This part joins a spindle's bearing housing to a steel upright and also carries a bridge above. Datum: the spindle axis and the part's front face.

- The housing enters from the front with an 83.97 mm pilot. Its 108 mm flange has four 6.6 mm holes at 48 mm radius, at 30, 150, 210 and 330°, for M6 × 25 screws through 14 mm.
- The upright touches the front face from 56 mm below the axis downward. It is 90 wide and machined down to 100.5 below the axis, with M8 threads at ±34, 68 and 89 below, 9 mm long. Two 6 mm dowels stand out 9.5 mm at ±14, 78 below.
- The bridge, 108 wide, lies 61 above the axis on a level top and is held by two M10 screws 55 apart.
- Loads: 15 N m tipping forward, 11 N m about the axis.
- The whole head must stay light enough to lift.
- 50 a year, in abrasive dust.

One plate can hold the housing and the upright true to each other if the bore, the dowel holes and the front face are cut in one clamping. It is milled from 30 mm 6061-T6 plate down to 25 mm, as the front face needs stock to cut, and anodised; aluminium saves two thirds of the mass of steel.

The outline is 108 wide at the housing and bridge and narrows to the upright's 90 by 56 mm below the axis. The bore is 84 mm through. The M6 threads at 48 mm radius leave 3 mm to it.

The M8 screws enter from the rear in 9 mm deep counterbores. An M8 × 25 then has 16 mm in the plate and fills the upright's 9 mm thread. Tipping pivots on the upright's top edge, 12 and 33 mm above the screw rows, so 15 N m loads each lower screw with about 200 N.

The 25 mm thickness leaves 7.5 mm on each side of the M10 threads in the top edge.

CAD program (build123d, mm):

```python
"""Head plate."""

import math
from build123d import *

EDGE = 0.5  # lead-in of bores, spigots and shaft ends
BREAK = 0.3  # broken edge at holes and on small pieces
DRILL_POINT = 140
RUN_OUT = 3  # pitches of tap drill under a blind thread
G18 = 9.728  # G1/8 pipe thread, ISO 228
THREADS = {3: (0.5, 2.5), 4: (0.7, 3.3), 5: (0.8, 4.2), 6: (1, 5), 8: (1.25, 6.8), 10: (1.5, 8.5), G18: (0.907, 8.8)}  # pitch, tap drill
CLEAR = {3: 3.4, 4: 4.5, 5: 5.5, 6: 6.6, 8: 9, 10: 11}
COUNTERBORE = {5: (10, 5.5), 6: (11, 6.5), 8: (14, 9)}  # diameter, depth
SPIGOT_PLAY = 0.03
FLANGE_SCREW_R, FLANGE_SCREW_ANGLES, FLANGE_THREAD_DEPTH = 48, (30, 150, 210, 330), 13
PILOT_D = 84
HEAD_PLATE_THICK = 25
HEAD_PLATE_WIDTH = 108
HEAD_PLATE_TOP = 61
HEAD_PLATE_DROP, HEAD_PLATE_KNEE, HEAD_PLATE_WAIST = 100, 25, 56  # below the axis
LAP_SCREW_X, LAP_SCREW_DROPS = 34, (68, 89)
LAP_DOWEL_D = 6
LAP_DOWEL_X = 14
LAP_DOWEL_DROP = 78
BRIDGE_SCREW_X, BRIDGE_THREAD_DEPTH = 27.5, 18
PEDESTAL_WIDTH = 90
DOWN = (Align.CENTER, Align.CENTER, Align.MAX)


def polar(r, angle):
    return r * math.cos(math.radians(angle)), r * math.sin(math.radians(angle))


def chamfered(corners):
    """The points of a closed outline; a corner given as (a, b, c) is chamfered by c."""
    points = []
    for before, corner, after in zip(corners[-1:] + corners[:-1], corners, corners[1:] + corners[:1]):
        here = Vector(corner[:2])
        if len(corner) == 2:
            points.append(here)
        else:
            points += [here + (Vector(other[:2]) - here).normalized() * corner[2] for other in (before, after)]
    return [(p.X, p.Y) for p in points]


def outline(corners, plane=Plane.XZ):
    """A sketch of straight edges; on the default plane its corners are (radius, z)."""
    with BuildSketch(plane) as sketch:
        with BuildLine():
            Polyline(*chamfered(corners), close=True)
        make_face()
    return sketch.sketch


def point_length(d):
    return d / 2 / math.tan(math.radians(DRILL_POINT / 2))


def pilot_depth(size, depth):
    return depth + RUN_OUT * THREADS[size][0]


def drilled(d, depth, lead=0):
    """A drilled hole down -z, with the drill's point."""
    mouth = [(d / 2 + lead, 0), (d / 2, -lead)] if lead else [(d / 2, 0)]
    with BuildPart() as hole:
        revolve(outline([(0, 0), *mouth, (d / 2, -depth), (0, -depth - point_length(d))]), Axis.Z)
    return hole.part


def tapped(size, depth):
    """A blind tapped hole down -z: lead-in, thread and the tap drill's run-out."""
    with BuildPart() as hole:
        add(drilled(THREADS[size][1], pilot_depth(size, depth)))
        revolve(outline([(0, 0), (size / 2 + BREAK, 0), (size / 2, -BREAK), (size / 2, -depth), (0, -depth)]), Axis.Z)
    return hole.part


def counterbored(size, depth):
    """The hole for a sunk cap screw, down -z."""
    with BuildPart() as hole:
        Cylinder(CLEAR[size] / 2, depth, align=DOWN)
        Cylinder(COUNTERBORE[size][0] / 2, COUNTERBORE[size][1], align=DOWN)
    return hole.part


def ring_of(r, angles, z=0, rear=False):
    """Places on a bolt circle, facing the front or the rear."""
    return [Pos(*polar(r, a), z) * Rot(180 * rear, 0, 0) for a in angles]


LAP_SCREWS = [(side * LAP_SCREW_X, -drop) for side in (-1, 1) for drop in LAP_SCREW_DROPS]
LAP_DOWELS = [(side * LAP_DOWEL_X, -LAP_DOWEL_DROP) for side in (-1, 1)]
HEAD_PLATE_HALF = [(PEDESTAL_WIDTH / 2, -HEAD_PLATE_DROP, 2), (PEDESTAL_WIDTH / 2, -HEAD_PLATE_WAIST), (HEAD_PLATE_WIDTH / 2, -HEAD_PLATE_KNEE), (HEAD_PLATE_WIDTH / 2, HEAD_PLATE_TOP)]
HEAD_PLATE_OUTLINE = HEAD_PLATE_HALF + [(-x, *rest) for x, *rest in reversed(HEAD_PLATE_HALF)]

with BuildPart() as plate:
    extrude(outline(HEAD_PLATE_OUTLINE, Plane.XY), amount=HEAD_PLATE_THICK, dir=(0, 0, -1))
    add(drilled(PILOT_D, HEAD_PLATE_THICK, EDGE), mode=Mode.SUBTRACT)
    with Locations(*ring_of(FLANGE_SCREW_R, FLANGE_SCREW_ANGLES)):
        add(tapped(6, FLANGE_THREAD_DEPTH), mode=Mode.SUBTRACT)
    with Locations(*LAP_DOWELS):
        add(drilled(LAP_DOWEL_D + SPIGOT_PLAY, HEAD_PLATE_THICK, BREAK), mode=Mode.SUBTRACT)
    with Locations(*[Pos(x, y, -HEAD_PLATE_THICK) * Rot(180, 0, 0) for x, y in LAP_SCREWS]):
        add(counterbored(8, HEAD_PLATE_THICK), mode=Mode.SUBTRACT)
    with Locations(*[Pos(side * BRIDGE_SCREW_X, HEAD_PLATE_TOP, -HEAD_PLATE_THICK / 2) * Rot(-90, 0, 0) for side in (-1, 1)]):
        add(tapped(10, BRIDGE_THREAD_DEPTH), mode=Mode.SUBTRACT)

result = plate.part
```
